A drone's battery hangs between two frame rails in a cage. This is the wall along each rail, and one part should serve both sides.

Datum: the wall's middle, its lower edge and its outer face, in mm. It reaches from z = 0 to 218. The rail lies against the outer face, with M4 threads at x = ±39, z = 177 and 207. End walls close the cage, inner faces at x = ±59.5, with M3 screws 10 in from the outer face at z = 26, 110 and 160. A floor at z = 0 has M3 screws at x = ±25, also 10 in. Guide strips inside take M3 screws at x = ±34, z = 30 and 158. On one side a plug sits at z = 160, with a 26 x 10 boss through the wall and M3 screws at x = ±18.

The battery weighs 6.1 kg; at 2 g each wall carries 60 N. Outdoors. 800 a year.

The wall has to join three neighbours at right angles, so it is a 1.5 mm sheet with three flanges: one up each end for the end walls, and a 76 mm lip below for the floor. All are 16 mm deep. The end flanges also stiffen the wall. 5052-H32 bends at an inner radius of one thickness.

Self-clinching M3 nuts go into the flanges, since 1.5 mm is too thin to tap and loose nuts would have to be held inside a deep, narrow cage. Their holes are drilled in a jig after bending, so that bend tolerance doesn't shift them.

60 N over four M4 screws asks little of the sheet, so it is opened up. Triangular cut-outs leave crossed braces in the middle, and a 52 x 34 mm window lies between the rail's screws. The plug's slot and screw holes are cut in every wall, which lets one part serve both sides.

The part in CadQuery (millimetres):

```python
"""Cage side. It lies on its outer face: X along the wall, Y up from its lower edge (the brief's z), Z into the cage."""

import math
import cadquery as cq

SIDES = (-1, 1)  # left, right
CLEAR = {3: 3.4, 4: 4.5, 5: 5.5, 6: 6.4}  # ISO 273 medium, and close for M6
CLINCH = (4.2, 0.9, 6.3, 1.5)  # self-clinching nut M3: shank and body, across and high
ARM_Z = 336
GAP = 52
CEILING_Z = ARM_Z + GAP / 2
WEB_SCREW_Z = 15
SHEET = 1.5
CAGE_X = 165
CAGE_L = 122
CAGE_LOW = 144
CAGE_FLANGE = 16
CAGE_H = CEILING_Z - CAGE_LOW
CAGE_SCREW_IN = 10
CAGE_SCREW_Z = (26, 110, 160)
CAGE_HANG_X = (126, 204)
STRIP_SCREW_Z = (30, 158)
STRIP_AT = (34, 40)
PLUG_BOSS = (26, 10)
PLUG_Z = 160
PLUG_SCREW_X = 18


def flange(length, height, t=SHEET):
    """The bend and the flange on an edge of a sheet that lies on z = 0 to t.
    The bend starts at the origin, the edge runs along Y and +X points away from the sheet."""
    c = math.sqrt(0.5)
    return (
        cq.Workplane("XZ")
        .moveTo(0, 0)
        .threePointArc((2 * t * c, 2 * t * (1 - c)), (2 * t, 2 * t))
        .lineTo(2 * t, height)
        .lineTo(t, height)
        .lineTo(t, 2 * t)
        .threePointArc((t * c, 2 * t - t * c), (0, t))
        .close()
        .extrude(length / 2, both=True)
        .edges("|X")
        .edges(">Z")
        .fillet(3)
    )


CAGE_IN = CAGE_L / 2 - SHEET  # half the room between the end panels
CAGE_TRUSS, CAGE_PORT, FLOOR_SCREW_X, FLOOR_LIP = ((82, 132), 24, 18), (0, 194, 52, 34), 25, 76  # rows of the cut-outs, their half spacing and size; the window between the rail's screws

half, low = CAGE_IN - 2 * SHEET, 2 * SHEET
rows, apart, size = CAGE_TRUSS

# The side panel between its bends
flat = (
    cq.Workplane("XY")
    .polyline([
        (-FLOOR_LIP / 2, low),
        (FLOOR_LIP / 2, low),
        (FLOOR_LIP / 2, low + 2),
        (half, low + 2),
        (half, CAGE_H),
        (-half, CAGE_H),
        (-half, low + 2),
        (-FLOOR_LIP / 2, low + 2),
    ])
    .close()
    .extrude(SHEET)
)

cut = (
    cq.Workplane("XY")
    .polyline([(0, 4.5), (size - 3, size + 1.5), (3 - size, size + 1.5)])
    .close()
    .extrude(SHEET)
    .edges("|Z")
    .fillet(2.5)
)
for s in SIDES:
    for z in rows:
        for angle in (0, 90, 180, 270):
            flat = flat.cut(cut.rotate((0, 0, 0), (0, 0, 1), angle).translate((s * apart, z, 0)))

port = (
    cq.Workplane("XY")
    .box(*CAGE_PORT[2:], SHEET, centered=(True, True, False))
    .edges("|Z")
    .fillet(6)
    .translate((*CAGE_PORT[:2], 0))
)
flat = flat.cut(port)

plug = (
    cq.Workplane("XY")
    .pushPoints([(0, PLUG_Z)])
    .slot2D(PLUG_BOSS[0] + 0.6, PLUG_BOSS[1] + 0.6)
    .extrude(SHEET)
)
small_screws = (
    cq.Workplane("XY")
    .pushPoints([(s * x, z) for s in SIDES for x, z in ((PLUG_SCREW_X, PLUG_Z), *((STRIP_AT[0], z) for z in STRIP_SCREW_Z))])
    .circle(CLEAR[3] / 2)
    .extrude(SHEET)
)
hang_screws = (
    cq.Workplane("XY")
    .pushPoints([(x - CAGE_X, ARM_Z - CAGE_LOW + z * WEB_SCREW_Z) for x in CAGE_HANG_X for z in SIDES])
    .circle(CLEAR[4] / 2)
    .extrude(SHEET)
)
flat = flat.cut(plug).cut(small_screws).cut(hang_screws)

# The flanges
tall = CAGE_H - low - 2
side_flange = flange(tall, CAGE_FLANGE)
right = side_flange.translate((half, CAGE_H - tall / 2, 0))
left = side_flange.rotate((0, 0, 0), (0, 0, 1), 180).translate((-half, CAGE_H - tall / 2, 0))
floor = flange(FLOOR_LIP, CAGE_FLANGE).rotate((0, 0, 0), (0, 0, 1), -90).translate((0, low, 0))

# The holes for the clinch nuts
side_nuts = (
    cq.Workplane("YZ")
    .pushPoints([(z, CAGE_SCREW_IN) for z in CAGE_SCREW_Z])
    .circle(CLINCH[0] / 2)
    .extrude(CAGE_IN + 1, both=True)
)
floor_nuts = (
    cq.Workplane("XZ")
    .pushPoints([(s * FLOOR_SCREW_X, CAGE_SCREW_IN) for s in SIDES])
    .circle(CLINCH[0] / 2)
    .extrude(-(SHEET + 0.5))
)

result = flat.union(right).union(left).union(floor).cut(side_nuts).cut(floor_nuts)
```
